Sensor plates on our robot must sit 9 mm above the steel deck, and this part goes between. Datum: the front screw's axis at the deck's top, y to the rear.

The deck is 0.8 mm thick and has 4 mm holes at y = 0 and 10. The plate above is 10.5 mm wide, with 2.6 mm holes at the same two places. M2.5 screws pass through plate, spacer and deck.

A long feeler is mounted on the plate, so the spacer must not let it turn by more than 1° in the deck. A battery holder stands at y = 14.7. The plate reaches forward, and a hand may press on it with 20 N at y = −19.3. Volume is 4,000 a year, for indoor use.

Screws of 2.5 mm in 4 mm holes would let the sensor swing, so the block locates itself. Two spigots, 3.9 mm across and 0.7 mm long, plug into the deck. Their 0.1 mm of play over 10 mm allows about 0.6°. They are shorter than the sheet is thick, so the nuts still clamp the deck.

The block runs 9 mm forward of the front screw, to support the plate nearer its load. That leaves 10.5 mm of overhang at its top edge, and the 20 N tries to lift the plate at the front screw with about 20 × 10.5 / 8.8 = 24 N. The rear end is round and stops at 14.6 mm, just short of the battery holder.

It is moulded in ABS, 10 mm wide, with 1° of draft. Two pockets from below leave 1.6 mm of wall and roof. Solid bars stay round the 2.6 mm screw holes, where the clamping force passes.

CAD program (CadQuery, mm):

```python
"""Spacer. Block that lifts a bracket off the deck; two hollow spigots clock it in the deck's holes."""

import math
import cadquery as cq

DRAFT = 1
BORE_DRAFT = 0.6
LEAD_IN = 0.3
HOLE_PITCH = 10
SPIGOT_D = 3.9
PIP_H = 0.7
SPACER_H, SPACER_W, SPACER_FRONT, SPACER_R = 9, 10, 9, 2
SPACER_WALL = 1.6  # cored from below
STEM_END = 4.6
M25_FIT = 2.6


def pip(at, diameter):
    """A locating peg on the underside of z = 0, a little shorter than the sheet is thick, with a lead-in."""
    r = diameter / 2
    return (
        cq.Workplane("XZ")
        .polyline([(0, 0), (r, 0), (r, LEAD_IN - PIP_H), (r - LEAD_IN / 2, -PIP_H), (0, -PIP_H)])
        .close()
        .revolve(360, (0, 0), (0, 1))
        .translate((*at, 0))
    )


def bore(at, diameter, z_mouth, z_end, draft):
    """A cored hole. Draft widens it toward the mouth."""
    depth = z_end - z_mouth
    r = diameter / 2 + depth * math.tan(math.radians(draft))
    return cq.Workplane("XY", origin=(*at, z_mouth)).circle(r).extrude(depth, taper=draft)


bar, end = M25_FIT / 2 + SPACER_WALL, HOLE_PITCH + STEM_END - SPACER_W / 2
side = SPACER_W / 2

spacer = (
    cq.Workplane("XY")
    .moveTo(SPACER_R - side, -SPACER_FRONT)
    .lineTo(side - SPACER_R, -SPACER_FRONT)
    .tangentArcPoint((side, SPACER_R - SPACER_FRONT), relative=False)
    .lineTo(side, end)
    .threePointArc((0, end + side), (-side, end))
    .lineTo(-side, SPACER_R - SPACER_FRONT)
    .tangentArcPoint((SPACER_R - side, -SPACER_FRONT), relative=False)
    .close()
    .extrude(SPACER_H, taper=DRAFT)
)

for start, stop in ((SPACER_WALL - SPACER_FRONT, -bar), (bar, HOLE_PITCH - bar)):
    outline = cq.Sketch().rect(SPACER_W - 2 * SPACER_WALL, stop - start).vertices().fillet(SPACER_WALL / 2).reset()
    pocket = (
        cq.Workplane("XY", origin=(0, (start + stop) / 2, 0))
        .placeSketch(outline)
        .extrude(SPACER_H - SPACER_WALL, taper=DRAFT)
    )
    spacer = spacer.cut(pocket)

for y in (0, HOLE_PITCH):
    spacer = spacer.union(pip((0, y), SPIGOT_D))
    spacer = spacer.cut(bore((0, y), M25_FIT, -PIP_H, SPACER_H, BORE_DRAFT))

result = spacer
```
